- Four of these hang a gearmotor's plate under a bearing housing and keep the motor's shaft in line with the spindle above.
- Datum: motor plate's top on the shaft axis; Z up; mm. The spacers stand at (±22.5, ±22.5).
- Housing: underside at Z 25, with 6.0 reamed holes 11 deep. An M4 screw comes down through each and ends at Z 16.
- Motor plate: 6.0 reamed holes, 3.3 deep, then a countersink. An M4 screw comes up through each and ends at Z 7.2.
- Between them a flag turns with a radius of 26.5.
- Load: the motor's 1.7 N m reaches each spacer as 1.7 / (4 x 0.0318) = 13 N sideways.
- They must not turn while the screws are tightened.
- Indoors at 15 to 30 °C; 1,200 a year.

The spacers must align two plates as well as part them. Screws in clearance holes would let the motor sit off the axis, so each end has a 5.98 mm spigot, 2 mm long, that fits the reamed holes. Both spigots and both shoulders are turned in one chucking, which keeps them in line and the 25 mm length true.

- **Stock:** I use 7.94 mm hexagon bar in 303 stainless steel. It cuts freely and needs no coating, and a spanner holds it while the screws are tightened. The next common inch size, 9.53 mm, has corners 5.5 mm from its centre. One turned inward would reach a radius of 26.3 mm and strike the flag.
- **Threads:** M4 runs 12.5 mm in from each end, beyond both screws' tips. A 3.3 mm hole joins them.
- **Strength:** 13 N over 25 mm, held at both ends, bends the spigot's root with 13 x 25 / 2 = 163 N mm. Over 16.8 mm³ that is 10 MPa.

CAD program (FreeCAD, mm):

```python
"""Spacer. Its two spigots dowel the motor plate to the bearing housing."""

import math

import FreeCAD as App
import Part
from FreeCAD import Vector


def core(size):
    """The tapping drill of a metric coarse thread."""
    return size - PITCH[size]


PITCH = {3: 0.5, 4: 0.7, 5: 0.8}
LEAD_IN = 0.3
SPACER_FLATS, SPACER_L, SPACER_THREAD = 7.938, 25, 12.5
SPACER_SPIGOT_D = 5.98
SPACER_SPIGOT_L = 2


def rod(d, z0, z1):
    return Part.makeCylinder(d / 2, abs(z1 - z0), Vector(0, 0, min(z0, z1)))


def rims(part, radius, *heights):
    """The round edges of that radius at those heights."""
    return [e for e in part.Edges if isinstance(e.Curve, Part.Circle) and abs(e.Curve.Radius - radius) < 0.01 and any(abs(e.Curve.Center.z - z) < 0.01 for z in heights)]


def hexagon(across_flats, z):
    r = across_flats / 2 / math.cos(math.radians(30))
    points = [Vector(r * math.cos(math.radians(60 * i)), r * math.sin(math.radians(60 * i)), z) for i in range(6)]
    return Part.Face(Part.makePolygon(points + [points[0]]))


low, high = -SPACER_SPIGOT_L, SPACER_L + SPACER_SPIGOT_L
spacer = hexagon(SPACER_FLATS, 0).extrude(Vector(0, 0, SPACER_L))
spacer = spacer.fuse(rod(SPACER_SPIGOT_D, low, high)).removeSplitter()
spacer = spacer.makeChamfer(LEAD_IN, rims(spacer, SPACER_SPIGOT_D / 2, low, high))
spacer = spacer.cut(rod(core(4), low, high))
spacer = spacer.cut(rod(4, low, low + SPACER_THREAD))
spacer = spacer.cut(rod(4, high - SPACER_THREAD, high))

result = spacer
Part.show(result)
```
